Sits in the end of a faucet's spout and holds the pull-down spray head. Heights run up into the spout from the docked head's top face.

- Spout: tube end at 1 mm, bore 26.6 mm, a 4.8 mm hole at the back at 21 mm.
- Head's shaft: 19.6 mm across, with a 17.6 mm neck from 20 to 26 mm and a ramp back to 19.6 mm at 27.5 mm; it ends at 35 mm.
- Four keys on the shaft, 2.6 mm wide and 22.5 mm across, reach 14 mm up at their outer edge and 16 mm at the shaft, and end in ridges sloping at 45 degrees.
- The head may arrive turned at any angle and must end up square.
- The return pull is only about 2 N, which must dock it; a light tug must free it.
- Wet, limescale, many dockings a day.
- 50,000 a year.

With 2 N to spare, the grip must be soft and slippery: moulded acetal.

Four fingers, 1.2 mm thick and about 20 mm long, close to 18.7 mm under the ramp. Each spreads 0.45 mm as the shaft passes. I estimate a docking force of about 0.9 N, to be tested.

The keyways are 2.9 mm wide and flare toward the mouth until they meet in sharp ridges. Ridge against ridge has no flat to rest on, so the head slides round to the nearest of four square positions.

Between the fingers stand four staves that keep the collar upright in the tube without touching the fingers. One carries a 4.4 mm button for the hole; it bends in 0.8 mm over 13 mm, about 1% strain. A 1 mm rim covers the tube's end and stops the head.

The part in FreeCAD (millimetres):

```python
"""Collar. Between the fingers stand four staves that keep it upright in the tube; one carries the catch."""

import FreeCAD as App
import Part
from FreeCAD import Vector

CATCH_D = 4.4
CATCH_PROUD = 0.8
COLLAR_CATCH = 20
TUBE_D, TUBE_WALL = 28.575, 1
COLLAR_RIM, COLLAR_D, COLLAR_BORE, COLLAR_BASE, COLLAR_HEIGHT, FINGER_T = 1, 26.4, 19.7, 8, 29, 1.2
DOCK_KEY = 2.6
DOCK_KEY_D = 22.5
KEY_PLAY = 0.3
SHAFT_D = 19.6
SHAFT_RAMP = 27.5
DOCK_GRIP = 0.45

ORIGIN, Z = Vector(0, 0, 0), Vector(0, 0, 1)


def revolved(*profile):
    """A solid of revolution about z from its half section: (radius, height)."""
    points = [Vector(r, 0, z) for r, z in profile]
    return Part.Face(Part.makePolygon([*points, points[0]])).revolve(ORIGIN, Z, 360)


def stepped(*steps):
    """A round core about z through (diameter, height)."""
    return revolved((0, steps[0][1]), *[(d / 2, z) for d, z in steps], (0, steps[-1][1]))


def crossed(*half):
    """Two plates that cross on the z axis, from half of their outline: (width from the middle, height)."""
    outline = [Vector(x, -TUBE_D, z) for x, z in [*half, *[(-x, z) for x, z in half[::-1]]]]
    plate = Part.Face(Part.makePolygon([*outline, outline[0]])).extrude(Vector(0, 2 * TUBE_D, 0))
    return plate.fuse(plate.rotated(ORIGIN, Z, 90)).removeSplitter()


def catch(z):
    """A button on the +y side that clicks into a hole of the gooseneck; its top is a ramp."""
    bore = TUBE_D / 2 - TUBE_WALL
    button = Part.makeCylinder(CATCH_D / 2, 1 + CATCH_PROUD, Vector(0, bore - 1, z), Vector(0, 1, 0))
    ramp = Part.makeBox(2 * CATCH_D, 2 * CATCH_D, CATCH_D, Vector(-CATCH_D, -CATCH_D, 0))
    ramp.Placement = App.Placement(Vector(0, bore + CATCH_PROUD, z), App.Rotation(Z, Vector(0, 2, 0.9)))
    return button.cut(ramp)


def collar_slots():
    """Tapering gaps that part the collar's four fingers."""
    return crossed((5, COLLAR_BASE), (5.5, COLLAR_HEIGHT + 1))


def collar_bore():
    """It narrows gently to the fingers' lips, which bear under the ramp of the head's shaft. Four keyways flare until they meet
    in sharp ridges at the mouth, so that the head turns square as it docks."""
    lip, keyway = SHAFT_D - 2 * DOCK_GRIP, (DOCK_KEY + KEY_PLAY) / 2
    # turned to keep the seam out of the keyways
    keyways = (
        stepped((DOCK_KEY_D + 1.7, 0), (DOCK_KEY_D + 0.7, 1), (DOCK_KEY_D + 0.4, COLLAR_BASE))
        .rotated(ORIGIN, Z, 43)
        .common(crossed((keyway + 7.3, 0), (keyway, COLLAR_BASE - 1.2), (keyway, COLLAR_BASE)))
    )
    return keyways.fuse(
        stepped((COLLAR_BORE + 1.5, 0), (COLLAR_BORE + 0.35, 3), (COLLAR_BORE, SHAFT_RAMP - 6), (lip, SHAFT_RAMP - 1.5), (lip, SHAFT_RAMP - 0.65),
                (SHAFT_D + 0.3, SHAFT_RAMP + 0.5), (SHAFT_D + 0.4, COLLAR_HEIGHT))
    )


finger, stave = COLLAR_BORE + 2 * FINGER_T, COLLAR_RIM + COLLAR_CATCH + 3
outside, rim = COLLAR_D / 2, (TUBE_D - 0.6) / 2

# the base and a wall around it, of which only the staves remain; turned to keep the seam out of them
staves = crossed((2.8, COLLAR_BASE), (2.4, COLLAR_HEIGHT))
body = revolved(
    (0, 0), (rim, 0), (rim, COLLAR_RIM), (outside, COLLAR_RIM), (outside, stave - 1), (outside - 0.3, stave), (outside - 1.3, stave),
    (outside - 1.6, COLLAR_BASE), (0, COLLAR_BASE)
).rotated(ORIGIN, Z, 45).common(staves.fuse(Part.makeCylinder(COLLAR_D, COLLAR_BASE)))

fingers = stepped((COLLAR_D, COLLAR_BASE), (finger + 0.2, COLLAR_BASE + 1), (finger, COLLAR_HEIGHT)).cut(collar_slots())

collar = (
    body.fuse(fingers)
    .cut(collar_bore())
    .fuse(catch(COLLAR_RIM + COLLAR_CATCH))
    .removeSplitter()
)

result = collar
Part.show(result)
```
